- Carries the forward-looking camera under the nose of a spraying drone.
- Camera: 130 mm wide, 46 mm high, about 140 g, with two M3 threads in each side, one 10 mm above and one 10 mm below its centre.
- Body: a level laminate plate above. The camera's centre must lie 57 mm below its underside, looking straight ahead.
- The camera's cable rises to the plate just in front of the bracket, its grommet hole starting 15 mm ahead of the line of camera threads.
- Load: landing at 3 g, about 4 N. Rotor vibration must not make the camera nod.
- Spray mist and washing; 200 a year.

The camera has threads only in its sides, so the simplest holder is a stirrup: one strip bent down at both ends. It is laser cut from 1.52 mm 5052-H32, which takes the 2 mm inside bends without cracking, and then anodised. Two bends need no tooling at this number.

The legs stand 130 mm apart inside, flat against the camera. They are 77 mm long, with holes 47 and 67 mm below the plate. Two screws a side fix the camera's angle; with a single one it could turn about the screws and nod.

The strip is 20 mm wide, so its front edge lies 10 mm ahead of the threads and stays clear of the cable's hole. Two M3 screws, 80 mm apart, hold it to the plate. The 4 N landing load is trivial for this section; the width is there for stiffness.

CAD program (build123d, mm):

```python
"""Camera bracket."""

from build123d import *

ARM_Z = 340
PLATE_T, FRAME_GAP = 3, 56
FLOOR_Z = ARM_Z - FRAME_GAP / 2
BELLY_Z = FLOOR_Z - PLATE_T
M3_FREE = 3.4
BOX_T = 1.52
BOX_R = 2
CAMERA_Z = 252
CAMERA = (130, 46, 46)
CAMERA_BRACKET_W = 20
CAMERA_BRACKET_SCREWS = 80


def both(points):
    return [(s * x, y) for x, y in points for s in (-1, 1)]


def bent_strip(points, t, inner, plane):
    """The section of a bent strip whose middle line runs through points."""
    with BuildSketch(plane) as sketch:
        with BuildLine() as line:
            FilletPolyline(*points, radius=inner + t / 2)
        trace(line.line, t)
    return sketch.sketch


CAMERA_DROP = BELLY_Z - CAMERA_Z
CAMERA_SCREW_Z, CAMERA_LEG = (CAMERA_DROP - 10, CAMERA_DROP + 10), CAMERA_DROP + 20

t, x = BOX_T, (CAMERA[0] + BOX_T) / 2
with BuildPart() as bracket:
    extrude(bent_strip([(x, -CAMERA_LEG), (x, -t / 2), (-x, -t / 2), (-x, -CAMERA_LEG)], t, BOX_R, Plane.XZ), CAMERA_BRACKET_W / 2, both=True)
    with Locations(*both([(CAMERA_BRACKET_SCREWS / 2, 0)])):
        Cylinder(M3_FREE / 2, 4 * t, mode=Mode.SUBTRACT)
    with Locations(*[(0, 0, -z) for z in CAMERA_SCREW_Z]):
        Cylinder(M3_FREE / 2, 3 * x, rotation=(0, 90, 0), mode=Mode.SUBTRACT)

result = bracket.part
```
